The right rear wheel of a stand-on cleaning machine needs a cover that fills the corner above it, next to the rider's feet. Positions are from the axle's centre line, the floor and the machine's centre plane. The cover is held by a 6 mm steel side plate whose outer face is 230 mm from the centre plane. The tyre is 203 mm in diameter and runs from 312 to 362 mm out. The hood's lower edge passes above, 443 to 450 mm up. Ahead, a side panel's rear edge runs from 32 mm behind the axle at 426 mm height to 96 mm ahead of it at 208 mm. Between these ends it bows about 15 mm rearward of a straight line, and crosses above the axle at about 342 mm height. Door frames and shoes will knock it, and cleaners wipe it down. Volume is 300 a year, with little money for tools.

A deep corner piece at 300 a year, knocked by shoes, suits rotomoulded polyethylene: the mould is cheap and the material springs back. It comes out as a closed hollow body with 4 mm walls, stiff without ribs.

The wheel arch has a radius of 108 mm, which leaves 6.5 mm round the tyre. The outer face lies 350 mm from the centre plane, 12 mm inside the tyre's face, so a wall meets the wheel before the cover. The upper part leans in to about 330 mm at the top. The front edge follows the side panel with a narrow gap and carries two bevels.

The inner face lies flat on the side plate. Three countersunk M6 rivet nuts sit in it, at heights of 400, 280 and 262 mm, and are drilled for after moulding. The screws come through the plate from inside, so none show on the outside.

The part in CadQuery (millimetres):

```python
"""Fender right."""

import cadquery as cq

SMALL_WALL = 4

FENDER = [(41, 441), (104, 447), (152, 297), (126, 135), (-124, 148), (-106, 200), (-86, 208), (9, 336)]
FENDER_X, FENDER_TOP_X, FENDER_KNEE, ARCH_R = (230, 350), 329, 290, 108
FENDER_BEVEL = [[(329, 60, 441), (342, 30, 336), (330, 10, 336)], [(342, 30, 336), (350, -70, 200), (330, 10, 336)],      # two facets along its front edge
                [(350, -70, 200), (350, -100, 200), (330, -70, 230)]]                                                    # and their run-out
WHEEL_R = 101.5


def fender_body(wall):
    inner, outer = FENDER_X
    side = (
        cq.Sketch()
        .polygon([*FENDER, FENDER[0]])
        .push([(0, WHEEL_R)])
        .circle(ARCH_R, mode="s")
        .reset()
        .vertices()
        .filter(lambda v: v.Center().y < 160)
        .fillet(8)
        .reset()
        .vertices()
        .filter(lambda v: v.Center().y > 190)
        .fillet(12)
        .reset()
    )
    front = (
        cq.Sketch()
        .polygon([(200, 0), (outer, 0), (outer, FENDER_KNEE), (FENDER_TOP_X - 7, 500), (200, 500), (200, 0)])
        .vertices(cq.selectors.NearestToPointSelector((outer, FENDER_KNEE, 0)))
        .fillet(100)
        .reset()
    )
    if wall:
        side = side.wires().offset(-wall, mode="i").reset()
        front = front.wires().offset(-wall, mode="i").reset()
    return (
        cq.Workplane("YZ", origin=(inner + wall, 0, 0))
        .placeSketch(side)
        .extrude(400 - inner - wall)
        .intersect(cq.Workplane("XZ").placeSketch(front).extrude(300, both=True))
        .edges("not(|X or |Y)")
        .fillet(7.5 - wall)
        .cut(facets(FENDER_BEVEL, (400, -100, 400), -wall))
    )


def facets(planes, middle, inset):
    """The convex body round middle that lies inset inside the planes."""
    body = cq.Workplane("XY").box(900, 900, 900).translate(middle)
    for a, b, c in planes:
        a, b, c = cq.Vector(*a), cq.Vector(*b), cq.Vector(*c)
        n = (b - a).cross(c - a).normalized()
        n = n if n.dot(cq.Vector(*middle) - a) > 0 else n * -1
        body = body.intersect(
            cq.Workplane(cq.Plane(origin=a + n * inset, normal=n)).rect(3000, 3000).extrude(3000)
        )
    return body


RIVET_NUT = (9, 17, 12)
SIDE_X, SIDE_T = 224, 6
FENDER_HOLES = [(70, 400), (108, 280), (0, 262)]

# a shell; the offcuts fall out
part = fender_body(0).cut(fender_body(SMALL_WALL)).solids().sort(lambda s: s.Volume())[-1]

result = (
    part.mirror("YZ")
    .copyWorkplane(cq.Workplane("YZ", origin=(-SIDE_X - SIDE_T, 0, 0)))
    .pushPoints(FENDER_HOLES)
    .cskHole(RIVET_NUT[0], RIVET_NUT[2], 90, depth=7)
)
```
